When a window robot meets the frame, a roller at each corner should touch first and roll along it. That is 200,000 rollers a year.

Depths are below the chassis floor. The roller turns on an acetal axle of 8 mm, which ends 5.7 mm down; the glass is 12.5 mm down. The axis lies 8.5 mm inside both sides of the body. The cleaning pad's edge is an arc of 16 mm radius round this axis, and the whole unit slides up to 2.5 mm towards it, along the body's diagonal.

A round foot, 14 mm across, moves up and down inside the roller on the same axis. Its top comes up to 6 mm below the floor. Keep out of its way.

If both tracks push on against a frame, a roller can see 46 N. It lives in water and window cleaner, and mustn't mark paint.

The roller must stand outside the body even with the unit pushed in, which brings the axis 1.8 mm further inside each side, so its radius has to exceed 10.3 mm. The pad then leaves 13.5 mm. I take 11 mm, which stands 2.5 mm proud, or 0.7 mm when pushed in, and keeps 2.5 mm from the pad.

It is moulded in PA6, which is tough and runs well on an acetal axle. The bore is 8.24 mm.

The roller reaches from 0.2 to 11.5 mm below the floor, 1 mm off the glass. A 2 mm web joins hub and tread near the top. Under it is a room 14.4 mm across for the foot, and there is space on the axle's end for a push-on ring that keeps the roller on.

Between that room and the tread the wall would be 3.8 mm thick and would sink. A ring-shaped slot leaves two walls of 1.2 mm, tied by eight ribs that carry the push. It is 7 mm deep, level with the web's underside. At 5.5 mm it would stop 1.5 mm short of that, and leave a ring up to 3.3 mm thick behind the tread, which could still sink.

Two slides form the tread. They also form a shallow groove round it, by which they draw the roller off the fixed half of the mould.

The part in CadQuery (millimetres):

```python
"""Corner roller. Z is its axis and points away from the glass; the chassis floor is at Z = 14."""

import math

import cadquery as cq

WALL = 2
DRAFT = 1
GAP = 0.2  # between mouldings that fit into each other
ROLLER_D, ROLLER_Z, ROLLER_TOP, COLLAR_Z, ROLLER_SLOT, ROLLER_RIBS = 22, 2.5, 13.8, 10.6, (8.4, 9.8), 8
FOOT_D = 14
AXLE_D = 8
WEB_Z = 9.5


def spun(*profile):
    """Revolves a profile of (r, z) points about Z."""
    return cq.Workplane("XZ").polyline(profile).close().revolve(360, (0, 0), (0, 1))


r, room, axle = ROLLER_D / 2, FOOT_D / 2 + GAP, AXLE_D / 2 + 0.12
roller = spun(
    (room + 0.05, ROLLER_Z), (r, ROLLER_Z), (r, COLLAR_Z - 0.3), (r - 0.3, COLLAR_Z), (r - 0.9, COLLAR_Z + 0.1), (r - 0.9, COLLAR_Z + 0.9), (r - 0.3, COLLAR_Z + 1), (r, COLLAR_Z + 1.3),
    (r, ROLLER_TOP - 0.9), (r - 0.9, ROLLER_TOP), (r - 2.6, ROLLER_TOP), (r - 2.8, WEB_Z + WALL), (axle + 1.7, WEB_Z + WALL), (axle + 1.6, ROLLER_TOP),
    (axle + 0.3, ROLLER_TOP), (axle, ROLLER_TOP - 0.3), (axle, WEB_Z), (room - 0.05, WEB_Z),
)
roller = roller.faces("<Z").edges(cq.selectors.RadiusNthSelector(-1)).fillet(0.7)

# the slots narrow and the ribs between them thicken towards the web
lean = (WEB_Z - ROLLER_Z) * math.tan(math.radians(DRAFT))
inner, outer = ROLLER_SLOT
slots = spun((inner, ROLLER_Z), (outer, ROLLER_Z), (outer - lean, WEB_Z), (inner + lean, WEB_Z))
rib = (
    cq.Workplane("YZ")
    .polyline([(-0.6, ROLLER_Z), (0.6, ROLLER_Z), (0.6 + lean, WEB_Z), (-0.6 - lean, WEB_Z)])
    .close()
    .extrude(ROLLER_D / 2, both=True)
)
for k in range(ROLLER_RIBS // 2):
    slots = slots.cut(rib.rotate((0, 0, 0), (0, 0, 1), k * 360 / ROLLER_RIBS))

result = roller.cut(slots)  # up to the web, so that no thick ring is left to sink
```
